At the back of a robot's base, all cables from the cabinet arrive at a box, and we need its back, top and bottom in one piece. Take the centre of the base's cable duct, on a vertical milled face, as the datum. The duct is 152 mm wide and 114 high with 12 mm corners. Round it are four M6 threads at 174 × 80 mm, and an M5 earth thread 87 mm to the left, seen from outside.

A flat lid, 200 × 144 mm, closes the front 87 mm out from the face, with four M5 screws at 170 × 122 mm. Sockets, fittings and a circuit board on its back reach up to 50 mm above and below the middle and must pass as it comes off. Two flat plates, 1.5 mm thick, will close the ends within the lid's width. The lid weighs about 1 kg with its sockets. Protection is IP40, indoors; 600 a year.

Back, top and bottom make a U, so one laser-cut blank of 1.5 mm DC01 with four bends does it. The steel folds on a 1.5 mm inside radius and takes the welds of the end plates.

The U is 197 mm long. With a 1.5 mm plate at each end it comes to the lid's 200 mm. It is 144 mm high and 87 mm deep.

At the front, top and bottom turn inward by 20 mm to give the lid a seat. That leaves an opening 104 mm high, 2 mm more above and below than the lid's parts need. The returns are too thin to tap for M5, so they have 6.4 mm holes for pressed-in nuts. These are drilled after folding, so bend errors don't shift them against the lid.

The back has a window the size of the duct. The M6 holes lie 11 mm outside its edge, which leaves room for 10 mm screw heads between window and end plate.

The part in CadQuery (millimetres):

```python
"""Connector box. The origin is the centre of the duct on the base's face; z points out from the face, y up and x to the right, seen from outside."""

import cadquery as cq

CLEARANCE = {3: 3.4, 4: 4.5, 5: 5.5, 6: 6.6, 8: 9, 16: 18}

NECK_Y = 100
DUCT_Y, DUCT_Z = 76, (48, 162)
BOX_Z, BOX_DEPTH, BOX_T, BOX_BEND, BOX_RETURN = (33, 177), 87, 1.5, 1.5, 20
BOX_H = BOX_Z[1] - BOX_Z[0]
BOX_WINDOW = (2 * DUCT_Y, DUCT_Z[1] - DUCT_Z[0], 12)
CLINCH_HOLE = 6.4

w, h = NECK_Y - BOX_T, BOX_H / 2
base = cq.Workplane("XY")
rim = cq.Workplane("XY", origin=(0, 0, BOX_DEPTH))

# bent sheet, open at both ends
inside = (
    cq.Workplane("XY", origin=(0, 0, BOX_T))
    .box(2 * w, BOX_H - 2 * BOX_T, BOX_DEPTH - 2 * BOX_T, centered=(True, True, False))
    .edges("|X")
    .fillet(BOX_BEND)
)
part = (
    base.box(2 * w, BOX_H, BOX_DEPTH, centered=(True, True, False))
    .edges("|X")
    .fillet(BOX_BEND + BOX_T)
    .cut(inside)
    .cut(rim.rect(2 * w, 2 * (h - BOX_RETURN)).extrude(-2 * BOX_T))
)

# window
window = base.rect(*BOX_WINDOW[:2]).extrude(BOX_T).edges("|Z").fillet(BOX_WINDOW[2])
part = part.cut(window)

result = (
    part
    # screws
    .copyWorkplane(base)
    .rarray(174, 80, 2, 2)
    .circle(CLEARANCE[6] / 2)
    .cutBlind(BOX_T)
    # earth
    .copyWorkplane(base)
    .pushPoints([(-87, 0)])
    .circle(CLEARANCE[5] / 2)
    .cutBlind(BOX_T)
    # clinch nuts
    .copyWorkplane(rim)
    .rarray(170, BOX_H - 22, 2, 2)
    .circle(CLINCH_HOLE / 2)
    .cutBlind(-BOX_T)
)
```
